In a pool robot this part closes the filter bay above the chassis and carries the lift-out filter, so that the pump draws only through it. From mid-width, midway between the wheel axes and the chassis' top, the filter is centred at y 79.75: its body is 236 × 110.5 mm and its rim, 241 × 115.5 mm, rests at z 75.5. The bay's opening in the chassis is 268 mm wide and runs from y 17 to 160. The pump duct enters from the front up to y 19, 136 mm wide at its foot at z -18.5, narrowing by 1 degree a side to its roof at z 55.7; the upper shell's posts stand at z 2.5, with 3.5 mm screws from below at (±140.5, 20) and (±144, 146). A 4.5 mm lead runs along x 134 and must not stray to the track at x 152. The full filter weighs 40 N, suction reaches 5 kPa, and 40,000 are needed yearly.

I make it a hood of ABS, injection moulded in one piece, with 2.2 mm walls. The walls lean inward from 263 mm wide at the foot to 250 mm at the top, which frees it easily from the mould.

The roof has an opening 237.2 mm wide. That clears the filter's body by 0.6 mm on each side and leaves a ledge on which the rim bears by 1.9 mm all round. Under water the filter's 40 N, most of it water, hardly press on the ledge, but suction does, with over 100 N at 5 kPa, so the rim needs no further seal.

A notch in the front wall drops over the pump duct with 0.3 mm to spare and follows its taper, so the frame can be put on from above after the duct. Left open, this gap, 245 mm long, would let about 8 L/min past the filter at 5 kPa. A strip of soft closed-cell EPDM foam, 8 mm wide, closes it: stuck to the wall's front round the notch, it overhangs the edge by 1 mm and so presses on the duct by 0.7 mm. It is 2 mm thick, as the floats in the upper shell come within 3 mm of the wall. Beside the notch the flange's front edge is cut back, so that the strip reaches down to the chassis' top.

The flange is 2.5 mm thick and is clamped between the shell's posts and the chassis by four of the shell's own screws, which saves separate ones. On the lead's side a rib 5 mm high, starting 2.4 mm beyond the lead's axis, keeps it from the track.

CAD program (CadQuery, mm):

```python
"""Middle frame. Here z counts from the tracks' underside, 114.5 below the chassis' top."""

import math
import cadquery as cq

SIDES = (1, -1)
FAR = 260  # beyond the whole robot
WALL = 2.5  # the flange's thickness
SEAM = 0.3  # gap round the pump duct, closed by a foam strip 8 wide on the wall's front
DRAFT = 1
BIG = 3.5
CLEAR = {BIG: 3.9}
CHASSIS_TOP = 114.5


def lean(height, angle=DRAFT):
    return abs(height) * math.tan(math.radians(angle))


def both(points):
    """Each (x, ...) and its mirror image."""
    return [(s * p[0], *p[1:]) for p in points for s in SIDES]


def rect(x0, x1, y0, y1, r, z):
    """A rounded rectangle at height z."""
    sketch = cq.Sketch().rect(x1 - x0, y1 - y0).vertices().fillet(r)
    return sketch.moved(cq.Location(cq.Vector((x0 + x1) / 2, (y0 + y1) / 2, z)))


TOWERS, REAR_POSTS = both([(140.5, 20)]), both([(144, 146)])
FRAME_FOOT = CHASSIS_TOP + WALL
PARTITION_Y, DUCT_X = 15, 68
BOX_WALL = 3
BOX_RIM = 93
BOX_TOP = BOX_RIM + BOX_WALL
DUCT_ROOF = 168
DUCT_WALL = 2.2
CAGE_X = 117
CAGE_Y = (25.5, 134)
CAGE_R = 9
LEDGE_Z = 190
FELT_T = 1
FRAME_BACK, MIDDLE_X, LEAD_X = 164, 131.5, 134


def frame_body(t):
    """The middle frame, t inside its outer face."""
    foot = rect(t - MIDDLE_X, MIDDLE_X - t, PARTITION_Y + t, 161 - t, 6 - t, CHASSIS_TOP)
    top = rect(t - 125, 125 - t, PARTITION_Y + 2 + t, 147 - t, 14 - t, LEDGE_Z - t)
    return cq.Workplane("XY").placeSketch(foot, top).loft(ruled=True)


def duct_notch():
    """The opening that drops over the duct's end."""
    top = DUCT_ROOF + DUCT_WALL + SEAM
    x0 = DUCT_X + SEAM
    x1 = x0 - lean(top - BOX_TOP)
    return (
        cq.Workplane("XZ")
        .polyline([(x0, BOX_TOP), (x1, top), (-x1, top), (-x0, BOX_TOP)])
        .close()
        .extrude(-24)
    )


def cage_plan(t, z):
    return rect(t - CAGE_X, CAGE_X - t, CAGE_Y[0] + t, CAGE_Y[1] - t, max(CAGE_R - t, 1), z)


flange = (
    cq.Workplane("XY")
    .placeSketch(rect(-149, 149, PARTITION_Y - 3, REAR_POSTS[0][1] + 5, 4, CHASSIS_TOP))
    .extrude(WALL)
    .union(
        cq.Workplane("XY")
        .placeSketch(rect(-137, 137, 100, FRAME_BACK, 4, CHASSIS_TOP))
        .extrude(WALL)
    )
)

# keeps the charging lead off the track
lead_guard = (
    cq.Workplane("XY", origin=(LEAD_X + 3.2, 83, FRAME_FOOT))
    .rect(1.6, 106)
    .extrude(5, taper=DRAFT)
)

cage_opening = (
    cq.Workplane("XY")
    .placeSketch(cage_plan(-FELT_T - 0.6, LEDGE_Z - 5))
    .extrude(FAR - LEDGE_Z + 5)
)

# the flange leaves room for the strip's ends
strip_room = cq.Workplane("XY").box(
    2 * (DUCT_X + 8), PARTITION_Y - 0.3, FAR, centered=(True, False, False)
)

screw_holes = (
    cq.Workplane("XY", origin=(0, 0, CHASSIS_TOP))
    .pushPoints(TOWERS + REAR_POSTS)
    .circle(CLEAR[BIG] / 2)
    .extrude(WALL)
)

result = (
    frame_body(0)
    .union(flange)
    .union(lead_guard)
    .cut(frame_body(2.2))
    .cut(cage_opening)
    .cut(duct_notch())
    .cut(strip_room)
    .cut(screw_holes)
)
```
